To free a dumper's bed from its hoist, a mechanic pulls one pin by hand. The pin passes two bed ribs, welded in and painted, each 6 mm thick with a 20 mm hole, their outer faces 85 mm apart, and a hoist arm with 20 mm bronze bushes between them. Datum is the first rib's outer face. A 6 mm dowel stands 10 mm out of that face, 16 mm from the pin's axis, to stop the pin turning. A bought knob with a 13 mm long M8 stud is the handle, and an R-clip of 4 mm wire secures the far end. The pin carries up to 8 kN. It is drawn out over a frame rail whose top lies 23 mm below its axis. Wet, gritty surroundings; 300 a year.

Strength is easy: half of 8 kN enters about 10 mm from each rib's middle, roughly 50 MPa in a 20 mm pin. Hand removal decides the rest. The shank is 19.94 mm, a sliding fit after zinc plating in a clean 20 mm hole, with a 2 mm chamfer to find the far holes. Ribs that are only welded and painted don't give it that: 0.08 mm of paint alone closes a hole to 19.84 mm, and welding shifts one hole against the other, so the pin wouldn't move by hand. The bed's designer is therefore asked to cut both holes at 19.5 mm, which leaves metal for the reamer, and to ream them in line to 20 mm after painting. The pin goes in greased.

It is turned from C45 in one piece. The head is 32 mm across and 20 mm long, so it passes 7 mm above the rail and has depth for the knob's thread, tapped 16 mm deep. A slot 6.2 mm wide in the head's side drops over the dowel; it is open toward the rib, so the pin engages as it is pushed home.

The shank stands 12 mm out of the far rib. Its 4.2 mm cross hole lies 88.5 mm from the datum, which leaves the clip 1.5 mm of play. Welding can set the ribs 1 mm further apart and paint adds 0.16 mm, so 0.34 mm is left at worst. With a play of 0.4 mm the far rib could stand 0.76 mm into the clip's way and keep it out. Beyond the hole 4.4 mm of full shank remains.

CAD program (OpenSCAD, mm):

```openscad
// Top pin. A pull pin: with its R-clip out, the knob on its head draws it and uncouples the bed from the hoist. A dowel in the rib keeps it from turning.

$fn = 96;
eps = 0.01;

KEY_H = 7;
BUSH_FLANGE = 2;
UPPER_W = 68;
PLATE_T = 6;
PIVOT_PLAY = 1;
PIN_D = 19.94;  // slides in the ribs' holes only if these are reamed in line to 20 after painting
PIN_THREAD = 16;
KNOB_THREAD = 8;
LOWER_GAP = UPPER_W + 2 * BUSH_FLANGE + PIVOT_PLAY;
LOWER_W = LOWER_GAP + 2 * PLATE_T;
TOP_PIN_HEAD_D = 32;
TOP_PIN_HEAD = 20;
TOP_PIN_TAIL = 12;
R_CLIP_D = 4;
R_CLIP_HOLE = 4.2;
R_CLIP_PLAY = 1.5;  // the play allows for the spread of welded and painted ribs
DOWEL_SLOT = [-3, 22, 6.2, 3.5];  // middle, long, wide, deep

// A blind coarse thread and the drilled run-out behind it, upwards from the origin.
module tapped(d, depth, pitch) {
    translate([0, 0, -eps]) {
        cylinder(d = d, h = depth + eps);
        cylinder(d = d - pitch, h = depth + 3 * pitch + eps);
    }
}

module keyseat(d, middle, long, wide, deep) {
    hull()
        for (side = [-1, 1])
            translate([d / 2 - deep, 0, middle + side * (long - wide) / 2])
                rotate([0, 90, 0])
                    cylinder(d = wide, h = KEY_H);
}

PITCH = 1.25;

// The outside of a headed pin, with a lead-in at both ends.
module stepped(head_d, head, pin_d, length, lead = 1) {
    rotate_extrude()
        polygon([
            [0, -head],
            [head_d / 2 - lead, -head],
            [head_d / 2, -head + lead],
            [head_d / 2, 0],
            [pin_d / 2, 0],
            [pin_d / 2, length - lead],
            [pin_d / 2 - lead, length],
            [0, length]
        ]);
}

R_CLIP_AT = LOWER_W + R_CLIP_PLAY + R_CLIP_D / 2;

difference() {
    stepped(TOP_PIN_HEAD_D, TOP_PIN_HEAD, PIN_D, LOWER_W + TOP_PIN_TAIL, lead = 2);

    translate([0, 0, -TOP_PIN_HEAD])
        tapped(KNOB_THREAD, PIN_THREAD, PITCH);

    translate([0, 0, R_CLIP_AT])
        rotate([0, 90, 0])
            cylinder(d = R_CLIP_HOLE, h = 2 * PIN_D, center = true);

    keyseat(TOP_PIN_HEAD_D, DOWEL_SLOT[0], DOWEL_SLOT[1], DOWEL_SLOT[2], DOWEL_SLOT[3]);
}
```
